This part closes a six-cell lead-acid battery and seals each cell from the next. Datum: case centre, heights from the underside. The top is at 94 mm.

- Container: 151 x 65 mm outside. Tongue 62.1 x 148.1 mm, from 79.6 to 87.5 mm. Cell openings 29.5 x 48 mm, pitch 30.5 x 49 mm. 
- Five lead arches, 8 x 8.6 mm at the foot, top at 90.5 mm, at (±15.25, ±24.5) and (0, 66.5). Epoxy must bury them and lap 2 mm down the partitions.
- Two lead straps in each cell, 25.4 x 8 mm, tops at 85 mm, centred 17.5 mm either side of the cell's centre along y. The cover must clear them.
- Two 5 mm posts at (±24.3, -66.5), with 5 x 2 mm O-rings. The positive one is at x = -24.3; the cover must mark both poles. Tabs 8 mm wide lie on them at 91.8 mm and are potted.
- Six rubber valve caps, bore 8.4 mm, skirt 5 mm, to be stretched by 6%, at x = ±15.25, y = -45, 4 and 53. Gas must reach their skirts.
- A welded plate, 56 x 125.5 x 1.8 mm, centred at y = 8, with 14 pins of 2.4 mm every 25.5 mm from y = -37 (four at x = 0, five each at x = ±24), ends flush.

500,000 a year, V-0, no side slides.

Everything opens up or down, so one straight-pull mould makes it in ABS V-0.

Underneath, a collar enters each cell with 0.25 mm a side for epoxy, and every wall stands in a groove. Pockets of 9.4 x 10.6 mm go over the arches and reach down to 85.5 mm, which gives the 2 mm lap. Hoods above them keep the pockets closed.

Each post passes a 5.6 mm hole into an 8.2 mm seat. The 1.6 mm gap squeezes the 2 mm ring by 20%. Above it a well 5 mm deep holds the potting, and two stepped ribs cradle the tab for soldering.

The filling necks are 8.9 mm across at the rim, which stretches the caps by 6%. Two ports, 2 mm deep, lead gas to the skirt. The necks stand in sumps, so the caps fit under the plate.

Fourteen bosses end at 92.2 mm, 1.8 mm below the top, to bring the plate flush. The thick terminal end is cored from below to even its walls.

The model, in CadQuery:

```python
"""Cover."""

import cadquery as cq
import math

LENGTH, WIDTH, HEIGHT = 151, 65, 94
SEAM_Z = 80
CASE_R, EDGE_R, BREAK = 2.5, 0.8, 0.4
COVER_DRAFT, DRAFT = 2, 1
CASE_DRAFT = 0.5
WALL = 2.5
PARTITION = 1
RIM_Z = 87.5
SKIRT, RIB, RIB_Z, GLUE, LEAD_IN, CORE_SLOT = 1.2, 1.2, 83.5, 0.25, 0.5, 1.1  # glue grooves of the cover
PITCH_X = (WIDTH - 2 * WALL + PARTITION) / 2
PITCH_Y = (LENGTH - 2 * WALL + PARTITION) / 3
CELL_W, CELL_L = PITCH_X - PARTITION, PITCH_Y - PARTITION
COVER_R, LEDGE, DECK_Z = 1.5, 3, 89
DECK = DECK_Z - RIM_Z
BLOCK_L = 21  # the full-width end that carries the terminals
TERMINAL_X, WELL_Y, WELL_W, WELL_L = 24.3, -65.6, 12, 13.6
MARK_X, MARK_Y, MARK_D, MARK_DEPTH, SIGN_L, SIGN_W = 9, -65, 8, 0.5, 4.5, 1
TOP_W, TOP_L, TOP_Y, TOP_R, SIDE_PLAY, END_PLAY = 56, 125.5, 8, 1.5, 0.2, 0.5
TOP_T = 1.8
PIN_D = 2.4
PIN_PLAY = 0.25
BOSS_D = 6
TOP_Z = HEIGHT - TOP_T
PIN_Y, PIN_PITCH_X, PIN_PITCH_Y = -37, 24, 25.5  # the welding horn stays 10 behind the live blades
PINS = [(i * PIN_PITCH_X, PIN_Y + j * PIN_PITCH_Y) for i in (-1, 0, 1) for j in range(5 if i else 4)]
REST_L = 3  # ribs under the plate's front edge
NECK_D, NECK_BORE, NECK_Z, PORT_W, PORT_H = 9, 6.2, 91, 1.5, 2
SUMP_D, SUMP_Z, SUMP_WALL, VALVE_Y = 14, 85.4, 1.6, 4
CAP_WALL = 1
VALVES = [(x * PITCH_X / 2, VALVE_Y + y * PITCH_Y) for x in (-1, 1) for y in (-1, 0, 1)]
LUG_Y = 17.5
POCKET_W, POCKET_L, BRIM_Z = 9.4, 10.6, 85.5
POST_Z = 91.8
TIP_H = 1.4
POST_Y = -PITCH_Y - LUG_Y
SEAT_D = 8.2
SEAT_Z = 86.5
POST_HOLE = 5.6
GUIDE_D = 10.6
TAB_T = 0.8
TAB_FOOT = 5.7
CRADLE_X, CRADLE_Y, CRADLE_PLAY = 3.2, 3.8, 0.15
CELLS = [(side * PITCH_X / 2, k * PITCH_Y) for side in (-1, 1) for k in (-1, 0, 1)]
LINKS = [cq.Location((side * PITCH_X / 2, k * PITCH_Y / 2, 0)) for side in (-1, 1) for k in (-1, 1)]
LINKS.append(cq.Location((0, PITCH_Y + LUG_Y, 0), (0, 0, -90)))  # the far link, from row to row
POSTS = [(side * TERMINAL_X, POST_Y) for side in (-1, 1)]


def level(z):
    return cq.Workplane("XY", origin=(0, 0, z))


def lean(height, angle):
    return height * math.tan(math.radians(angle))


def rounded(width, length, radius, places=((0, 0),)):
    """Rectangles with round corners."""
    return cq.Sketch().push(places).rect(width, length).reset().vertices().fillet(radius).reset()


def ring_edges(part, points, radius, z):
    """The round edges of a given radius about the points, at one level."""

    def on_ring(edge):
        start = edge.startPoint()
        return abs(edge.Center().z - z) < 1e-3 and any(
            abs(math.hypot(start.x - x, start.y - y) - radius) < 1e-3 for x, y in points
        )

    return part.edges().filter(on_ring)


def rounded_block(width, y0, y1, z0, z1):
    """A step of the cover's outside: drafted, with round corners and a round top edge."""
    return (
        level(z0)
        .placeSketch(rounded(width, y1 - y0, COVER_R, [(0, (y0 + y1) / 2)]))
        .extrude(z1 - z0, taper=COVER_DRAFT)
        .faces(">Z")
        .edges()
        .fillet(EDGE_R)
    )


def well():
    """The room of a terminal well, its O-ring seat and the post's hole. Two stepped ribs cradle the tab while it is soldered."""
    rear = WELL_Y - POST_Y + WELL_L / 2
    room = (
        level(HEIGHT)
        .placeSketch(rounded(WELL_W, WELL_L, EDGE_R, [(0, WELL_Y - POST_Y)]))
        .extrude(DECK_Z - HEIGHT, taper=DRAFT)
        .faces("<Z")
        .edges()
        .fillet(BREAK)
    )
    for y, top in ((CRADLE_Y, POST_Z), (TAB_FOOT + TAB_T / 2 + CRADLE_PLAY, POST_Z + TIP_H)):
        length = rear + BREAK - y
        ribs = (
            level(DECK_Z)
            .pushPoints([(-CRADLE_X, y + length / 2), (CRADLE_X, y + length / 2)])
            .rect(RIB, length)
            .extrude(top - DECK_Z, taper=DRAFT)
        )
        room = room.cut(ribs)
    seat = (
        cq.Workplane("XZ")
        .polyline(
            [
                (0, BRIM_Z),
                (POST_HOLE / 2 + LEAD_IN, BRIM_Z),
                (POST_HOLE / 2, BRIM_Z + LEAD_IN),
                (POST_HOLE / 2, SEAT_Z),
                (SEAT_D / 2, SEAT_Z),
                (SEAT_D / 2, DECK_Z - BREAK),
                (SEAT_D / 2 + lean(BREAK, 30), DECK_Z),
                (0, DECK_Z),
            ]
        )
        .close()
        .revolve(360, (0, 0, 0), (0, 1, 0))
    )
    return room.union(seat)


def pockets():
    """The rooms under the cover that hold the epoxy round the links"""
    return (
        level(RIB_Z)
        .placeSketch(rounded(POCKET_W, POCKET_L, EDGE_R, LINKS))
        .extrude(TOP_Z - RIB - RIB_Z, taper=DRAFT)
        .faces(">Z")
        .edges()
        .fillet(BREAK)
    )


def collars():
    """A collar for each cell, with a lead-in; its wall goes round the links' pockets, above the straps"""
    rings = (
        level(RIM_Z)
        .placeSketch(rounded(CELL_W - 2 * GLUE, CELL_L - 2 * GLUE, EDGE_R, CELLS))
        .extrude(RIB_Z - RIM_Z, taper=DRAFT)
        .faces("<Z")
        .edges()
        .chamfer(LEAD_IN)
    )
    inside = rounded(CELL_W - 2 * (GLUE + RIB), CELL_L - 2 * (GLUE + RIB), EDGE_R, CELLS)
    walls = (
        level(RIB_Z)
        .placeSketch(rounded(POCKET_W + 2 * RIB, POCKET_L + 2 * RIB, EDGE_R, LINKS))
        .extrude(RIM_Z - RIB_Z, taper=-DRAFT)
    )
    below = level(RIB_Z).placeSketch(inside).extrude(BRIM_Z - RIB_Z, taper=DRAFT)
    beside = level(RIB_Z).placeSketch(inside).extrude(RIM_Z - RIB_Z, taper=DRAFT).cut(walls)
    return rings.cut(below).cut(beside)


front, recess = -LENGTH / 2, TOP_Y - TOP_L / 2 - END_PLAY
cover = (
    rounded_block(WIDTH, front, -front, SEAM_Z, DECK_Z)
    .union(rounded_block(WIDTH, front, front + BLOCK_L, SEAM_Z, HEIGHT))
    .union(rounded_block(WIDTH - 2 * LEDGE, front + BLOCK_L / 2, -front - LEDGE, DECK_Z, HEIGHT))
)
cover = cover.cut(  # recess of the top plate
    level(HEIGHT)
    .placeSketch(rounded(TOP_W + 2 * SIDE_PLAY, TOP_L + 2 * END_PLAY, TOP_R, [(0, TOP_Y)]))
    .extrude(DECK_Z - HEIGHT, taper=DRAFT)
    .faces("<Z")
    .edges()
    .fillet(BREAK)
)
cover = cover.union(  # hoods over the links
    level(DECK_Z)
    .placeSketch(rounded(POCKET_W + 2 * RIB, POCKET_L + 2 * RIB, COVER_R, LINKS))
    .extrude(TOP_Z - DECK_Z, taper=DRAFT)
)
cover = cover.union(  # rests
    level(DECK_Z)
    .center(0, recess - BREAK + REST_L / 2)
    .rarray(PIN_PITCH_X, 1, 3, 1)
    .rect(RIB, REST_L)
    .extrude(TOP_Z - DECK_Z, taper=DRAFT)
)
# polarity marks, standing in sunk discs
marks = [(-MARK_X, MARK_Y), (MARK_X, MARK_Y)]
discs = (
    level(HEIGHT)
    .pushPoints(marks)
    .circle(MARK_D / 2)
    .extrude(-MARK_DEPTH)
    .cut(level(HEIGHT).pushPoints(marks).rect(SIGN_L, SIGN_W).extrude(-MARK_DEPTH))
    .cut(level(HEIGHT).pushPoints(marks[:1]).rect(SIGN_W, SIGN_L).extrude(-MARK_DEPTH))
)
cover = cover.cut(discs)

# Underside: a collar enters each cell, so that every wall stands in a glue groove
cover = cover.cut(
    level(SEAM_Z)
    .placeSketch(rounded(WIDTH - 2 * SKIRT, LENGTH - 2 * SKIRT, CASE_R - SKIRT))
    .extrude(RIM_Z - SEAM_Z, taper=CASE_DRAFT)
)
cover = cover.newObject(cover.faces("<Z").val().innerWires()[0].Edges()).chamfer(BREAK)
cover = cover.union(collars()).cut(pockets())

# The terminal end is cored out from below to even walls
collar, depth = GLUE + RIB + lean(RIM_Z - RIB_Z, DRAFT), HEIGHT - MARK_DEPTH - DECK - RIM_Z
x0, x1 = PARTITION / 2 + collar, TERMINAL_X - WELL_W / 2 - DECK
y0, y1 = front + WALL + collar, recess - DECK
cover = cover.cut(  # between the wells
    level(RIM_Z)
    .placeSketch(rounded(x1 - x0, y1 - y0, EDGE_R, [(side * (x0 + x1) / 2, (y0 + y1) / 2) for side in (-1, 1)]))
    .extrude(depth, taper=DRAFT)
    .faces(">Z")
    .edges()
    .fillet(BREAK)
)
cover = cover.cut(  # over the front wall and the middle partition, where epoxy fills it
    level(RIM_Z)
    .polyline(
        [
            (-x1, front + WALL - CORE_SLOT),
            (x1, front + WALL - CORE_SLOT),
            (x1, front + WALL),
            (CORE_SLOT / 2, front + WALL),
            (CORE_SLOT / 2, y1),
            (-CORE_SLOT / 2, y1),
            (-CORE_SLOT / 2, front + WALL),
            (-x1, front + WALL),
        ]
    )
    .close()
    .extrude(depth, taper=CASE_DRAFT)
)
cover = cover.cut(  # behind the wells
    level(RIM_Z)
    .center(0, (WELL_Y + WELL_L / 2 + recess) / 2)
    .rarray(2 * TERMINAL_X - collar, 1, 2, 1)
    .rect(WELL_W - 2 * collar, CORE_SLOT)
    .extrude(depth, taper=CASE_DRAFT)
)

# Terminal wells, over guides for the posts
cover = cover.union(level(RIM_Z).pushPoints(POSTS).circle(GUIDE_D / 2).extrude(BRIM_Z - RIM_Z, taper=DRAFT))
for x, y in POSTS:
    cover = cover.cut(well().translate((x, y, 0)))

# Filling necks in sumps; two ports in each lead the gas to the cap's skirt
cover = cover.union(
    level(RIM_Z).pushPoints(VALVES).circle(SUMP_D / 2 + SUMP_WALL).extrude(SUMP_Z - SUMP_WALL - RIM_Z, taper=DRAFT)
)
cover = cover.cut(
    level(DECK_Z)
    .pushPoints(VALVES)
    .circle(SUMP_D / 2)
    .extrude(SUMP_Z - DECK_Z, taper=DRAFT)
    .faces("<Z")
    .edges()
    .fillet(BREAK)
)
cover = cover.union(level(SUMP_Z).pushPoints(VALVES).circle(NECK_D / 2).extrude(NECK_Z - SUMP_Z, taper=CASE_DRAFT))
cover = ring_edges(cover, VALVES, NECK_D / 2, SUMP_Z).fillet(BREAK)
cover = cover.cut(
    level(NECK_Z).pushPoints(VALVES).circle(NECK_BORE / 2).extrude(SUMP_Z - SUMP_WALL - NECK_Z, taper=DRAFT)
)
cover = cover.cut(level(NECK_Z).pushPoints(VALVES).rect(NECK_D + CAP_WALL, PORT_W).extrude(-PORT_H, taper=DRAFT))

# Weld bosses for the top plate
cover = cover.union(level(DECK_Z).pushPoints(PINS).circle(BOSS_D / 2).extrude(TOP_Z - DECK_Z, taper=DRAFT))
cover = ring_edges(cover, PINS, BOSS_D / 2, DECK_Z).fillet(BREAK)
cover = cover.cut(level(TOP_Z).pushPoints(PINS).circle(PIN_D / 2 + PIN_PLAY).extrude(DECK_Z - TOP_Z, taper=DRAFT))
cover = ring_edges(cover, PINS, PIN_D / 2 + PIN_PLAY, TOP_Z).fillet(BREAK)

result = cover
```
